- Pivot pin for one side of an arm that swings up and down by 65°.
- Datum: the inner face of a fixed bracket, 12 mm thick, with a countersunk hole for an M12 × 25 screw. The pin can be held from this side only.
- The arm's bronze bush has a 25 mm bore and reaches from 11.5 to 28 mm off the bracket.
- A shim ring, 25 × 35 × 2 mm, goes on each side of the bush, with 0.25 mm of play.
- Load: 6.5 kN across the pin at the bush. The arm may also be dragged sideways, toward the bracket or away from it, and the pin must hold it both ways.
- Wet, with grit, and seldom greased.
- It must be possible to hold the pin while it is tightened.
- Two per machine, 24 a year.

The pin stands out from its bracket like a short cantilever, so a wide foot matters most. I turn it from 316 bar with a 44 mm collar, 9.25 mm thick, that sits on the bracket and backs the first shim. The load's moment about the bracket is 6.5 kN × 19.75 mm = 128 N m. Over the collar's 22 mm radius it pulls the M12 screw with about 6 kN.

The journal is 24.95 mm, a close running fit, and 21 mm long: bush, two shims and play. At its root the bending lever is 10.5 mm, and with the tapped hole inside it sees about 47 MPa.

Beyond the journal is an M12 stud, 20 mm long. A large washer and a nut there hold the arm when it is dragged away from the bracket; the collar holds it the other way. Two flats, 41 mm apart and 6 mm high, are milled on the collar next to the bracket. The full rim beyond them keeps out a common spanner, so the pin is held with one cut from 5 mm plate.

The model, in CadQuery:

```python
"""Arm pin."""

import cadquery as cq

LEFT, RIGHT = -1, 1
SIDES = (LEFT, RIGHT)
PITCH = {3: 0.5, 5: 0.8, 6: 1, 8: 1.25, 10: 1.5, 12: 1.75, 16: 2, 20: 2.5}  # ISO metric coarse
SLIP = 0.05  # play of a spigot or pin, taken off the shaft
BUSH_FLANGE_T = 1.5  # of the bronze bush
SHIM_T, END_PLAY = 2, 0.25  # shims on both sides of each pivot bush are picked to suit the weldments
HOOP_Y = 197
ARM_Y = 163
ARM_T = 15
BRACKET_T = 12
ARM_PIN_D = 25
ARM_COLLAR_D = 44
ARM_JOURNAL, PIN_STUD, ARM_PIN_THREAD = ARM_T + BUSH_FLANGE_T + 2 * (END_PLAY + SHIM_T), 20, 16
ARM_COLLAR = HOOP_Y - BRACKET_T / 2 - ARM_Y - ARM_T - BUSH_FLANGE_T - END_PLAY - SHIM_T


def tapped(d, depth):
    """Blind metric thread, drilled three pitches deeper."""
    drill_d = round(d - PITCH[d] + 0.01, 1)
    drill_depth = depth + 3 * PITCH[d]
    return (
        cq.Workplane("XZ")
        .polyline([
            (0, 0),
            (d / 2, 0),
            (d / 2, depth),
            (drill_d / 2, depth),
            (drill_d / 2, drill_depth),
            (0, drill_depth + 0.3 * drill_d),
        ])
        .close()
        .revolve(360, (0, 0), (0, 1))
    )


ARM_FLATS = 41
ARM_FLATS_H = 6


def pin_flats(across, high):
    return (
        cq.Workplane("XY")
        .pushPoints([(s * (across / 2 + 5), 0) for s in SIDES])
        .box(10, 50, high, centered=(True, True, False))
    )


# a washer and nut on its M12 stud hold the arm against a pull away from the bracket
pin = (
    cq.Workplane("XY")
    .circle(ARM_COLLAR_D / 2)
    .extrude(ARM_COLLAR)
    .edges("%CIRCLE")
    .chamfer(0.5)
    .faces(">Z")
    .workplane()
    .circle((ARM_PIN_D - SLIP) / 2)
    .extrude(ARM_JOURNAL)
    .faces(">Z")
    .edges()
    .chamfer(0.5)
    .faces(">Z")
    .workplane()
    .circle(6)
    .extrude(PIN_STUD)
    .faces(">Z")
    .edges()
    .chamfer(1)
    .cut(tapped(12, ARM_PIN_THREAD))
    .cut(pin_flats(ARM_FLATS, ARM_FLATS_H))
)

result = pin
```
